A servo rotor carries two rows of eight magnets, one row turned 7.5° from the other to cancel cogging. Each row needs a steel core that closes the magnets' flux and places them on the shaft. Datum: the core's axis.

Requirements:
- One design must serve both rows and set the 7.5° by itself, with no jig.
- Shaft seat: 14.025 mm, ground, without a key. Each core passes on 0.96 N m.
- Magnets: arcs 7.3 wide, 3 thick and 12.9 long, with a back radius of 11.3. They are glued on and banded.
- Each row is 13 mm long, and the two cores meet face to face.
- Up to 5000 rpm.
- 100,000 a year.

Outline, ribs and end face can all be pressed along the axis, so iron powder, sintered, gives the core without cutting. Only the bore is ground, to 14.0, which makes it 0.025 tight on the shaft and needs no key.

The outside is 22.6 in diameter, twice the magnets' back radius. Eight ribs, 1.3 wide and 0.6 high, fill the gaps between the magnets and space them while the glue sets.

One end face has a tongue on one side of the bore and a groove on the other, 3 wide and 1 high. The magnet places stand 3.75° off that line. Turn a second core over, and its tongue enters the first one's groove while its magnets lie 3.75° the other way: 7.5° in all, from one tool. The tongue's sides slope 10° so that the punch lets go, and the groove is 0.05 wider.

The model, in build123d:

```python
"""Rotor core. One row's half. The poles stand half the skew off the tongue, so the other half is the same one turned over"""

import math
from build123d import *

SHEETS = 52
SHEET_T = 0.5
STACK_L = SHEETS * SHEET_T
POLES, SKEW = 8, 7.5
CORE_D, CORE_BORE, CORE_RIB_W, CORE_RIB_H = 22.6, 14, 1.3, 0.6
CORE_TONGUE_W, CORE_TONGUE_H, CORE_TONGUE_PLAY, CORE_TONGUE_DRAFT = 3, 1, 0.05, 10  # it clocks one half of the core on the other
ROW_L = STACK_L / 2


def lean(height, angle):
    """How far a wall of that height leans at that angle."""
    return height * math.tan(math.radians(angle))


def core_outline():
    with BuildSketch() as outline:
        Circle(CORE_D / 2)
        with PolarLocations(CORE_D / 2, POLES, SKEW / 2 + 180 / POLES):  # ribs that space the magnets
            RectangleRounded(2 * CORE_RIB_H, CORE_RIB_W, 0.4)
    return outline.sketch


def core_end(length):
    """A bar whose end at z = 0 has a tongue toward +y and a groove toward -y."""
    with BuildPart() as bar:
        Box(2 * CORE_D, 2 * CORE_D, length, align=(Align.CENTER, Align.CENTER, Align.MIN))
        for way, play, mode in ((-1, 0, Mode.ADD), (1, CORE_TONGUE_PLAY, Mode.SUBTRACT)):
            root, height = (CORE_TONGUE_W + play) / 2, CORE_TONGUE_H + 2 * play
            tip = root - lean(height, CORE_TONGUE_DRAFT)
            with BuildSketch(Plane.XZ):
                Polygon((-root, 0), (root, 0), (tip, way * height), (-tip, way * height), align=None)
            extrude(amount=CORE_D, dir=(0, -way, 0), mode=mode)
    return bar.part


with BuildPart() as core:
    extrude(core_outline(), amount=ROW_L, both=True)
    add(core_end(ROW_L), mode=Mode.INTERSECT)
    Hole(CORE_BORE / 2)

result = core.part
```
